Please design the moving cap of a mower's emergency stop. It must work when slapped anywhere, with up to 150 N, and survive sun and rain. 6,000 a year.

Datum: the middle of the floor of the well that it sits in. A panel switch stands there. Its head's top is at 2 mm, with a flat face from 12.2 to 16.4 mm across, and its 12 mm plunger rises to 5 mm. The contact opens after 1.25 mm of press, and the plunger bottoms at 2.5 mm, which must not happen. A spring, 34 mm outside and 31 mm inside, stands round the switch and is 15 mm high when the button is up.

A fixed cover above has a 45 mm opening and holds the button down by stops at 14 mm, on a radius of 23 to 27 mm. Its three posts, 6.8 mm across at the well's floor and 7.1 mm at a height of 14 mm, stand on a radius of 29 mm, at 60, 180 and 300 degrees from the tail. The cover's face is at 24 mm on the button's axis and tilts 8 degrees down toward the tail.

A slap must not break the switch, so the button lands on the switch's solid head and not on its plunger. A cross of ribs under the cap ends 3 mm above the head when released. A shallow recess in its middle takes up 0.7 mm of slack, then presses the plunger 2.3 mm: past the 1.25 mm that opens the contact, short of the 2.5 mm that bottoms it. At 150 N the ribs alone would bear on about 8 mm², 19 MPa, which ASA stands. But a slap at the edge could put it all on one rib's end, about 2 mm² and 75 MPa, while ASA yields at about 45 MPa. The end would crush, and the plunger, only 0.2 mm short of its stop, could bottom. So a round wall joins the ribs from their lower ends, where it is 13.5 mm inside and 15.7 mm outside, up to the cap. A quarter of it bears on 12.6 mm², 12 MPa. The slap at the edge is still to be tested.

ASA also keeps its red in sunlight. The cap is 44 mm across with 2 mm walls, and its dome has a radius of 90 mm.

Further out, the same ribs are cut back to form the spring's seat. A flange, 55 mm across and 2 mm thick, meets the stops. Three round notches in it, of 3.9 mm radius, clear the posts by about 0.35 mm, so the button slides but cannot turn.

The part in CadQuery (millimetres):

```python
"""Stop button. Its origin is the middle of the flange's underside, 12 mm above the middle of the well's floor; x points to the tail.

WELL_Z, BUTTON_FLANGE_Z and DISH_Z are places in the mower, measured from the ground under its rear axle.
"""

import math
import cadquery as cq

DISH_Z = 235
BUTTON_D, BUTTON_RISE, BUTTON_DOME_R = 44, 8, 90
BUTTON_FLANGE_D, BUTTON_FLANGE_Z, BUTTON_WALL = 55, 223, 2
WELL_Z = 211
SURROUND_BOSS_R = 29
SPRING_FITTED = 15
SWITCH_HEAD = (18, 2)
PLUNGER_D = 12
PLUNGER_RISE = 3
SWITCH_PRESS, BUTTON_SLACK = 2.3, 0.7  # the button lands on the switch's own head
BUTTON_TRAVEL = BUTTON_SLACK + SWITCH_PRESS


def slope(degrees):
    return math.tan(math.radians(degrees))


def cone(at, d, height, draft=1.0):
    """A boss or pin on the point at, d across there, which narrows by its draft; a negative height points down."""
    return cq.Workplane(
        obj=cq.Solid.makeCone(
            d / 2,
            d / 2 - abs(height) * slope(draft),
            abs(height),
            cq.Vector(*at),
            cq.Vector(0, 0, math.copysign(1, height)),
        )
    )


def turned(*points):
    """The solid of a profile of (radius, z) about the z axis."""
    return cq.Workplane("XZ").polyline(points).close().revolve(360, (0, 0, 0), (0, 1, 0))


def button_cap(inset):
    """The button's domed cap, solid, made smaller by inset."""
    dome = (
        cq.Workplane("XY")
        .sphere(BUTTON_DOME_R - inset)
        .rotate((0, 0, 0), (0, 1, 0), 90)
        .translate((0, 0, DISH_Z + BUTTON_RISE - BUTTON_DOME_R - BUTTON_FLANGE_Z))
    )
    cap = cone((0, 0, 0), BUTTON_D + 0.3 - 2 * inset, 30, 1).intersect(dome)
    return cap.edges(">Z").fillet(3.5 - inset)


landing = WELL_Z + SWITCH_HEAD[1] + BUTTON_TRAVEL - BUTTON_FLANGE_Z

flange = (
    cq.Workplane("XY")
    .circle(BUTTON_FLANGE_D / 2)
    .extrude(BUTTON_WALL)
    .cut(
        cq.Workplane("XY")
        .polarArray(SURROUND_BOSS_R, 60, 360, 3)
        .circle(3.9)
        .extrude(BUTTON_WALL)
    )
)
button = button_cap(0).union(flange).cut(button_cap(BUTTON_WALL))

# a cross of ribs is the spring's seat; its middle works the switch and, with a round wall, lands on the switch's head
rib = cq.Workplane("XY", origin=(0, 0, landing)).rect(48, 1.1).extrude(25 - landing, taper=-0.5)
r, seat = SWITCH_HEAD[0] / 2, WELL_Z + SPRING_FITTED - BUTTON_FLANGE_Z
ribs = (
    rib.union(rib.rotate((0, 0, 0), (0, 0, 1), 90))
    .union(turned((6.75, landing), (7.85, landing), (8.1, 25), (6.5, 25)))  # the wall spreads a slap at the edge, which would crush one rib's end
    .cut(turned((r, landing), (BUTTON_D, landing), (BUTTON_D, seat), (r + 2, seat)))
    .cut(cone((0, 0, landing), PLUNGER_D + 0.8, PLUNGER_RISE - SWITCH_PRESS, 5))
    .intersect(button_cap(BUTTON_WALL / 2).union(cone((0, 0, 0), BUTTON_D - 8, landing)))
)

result = button.union(ribs)
```
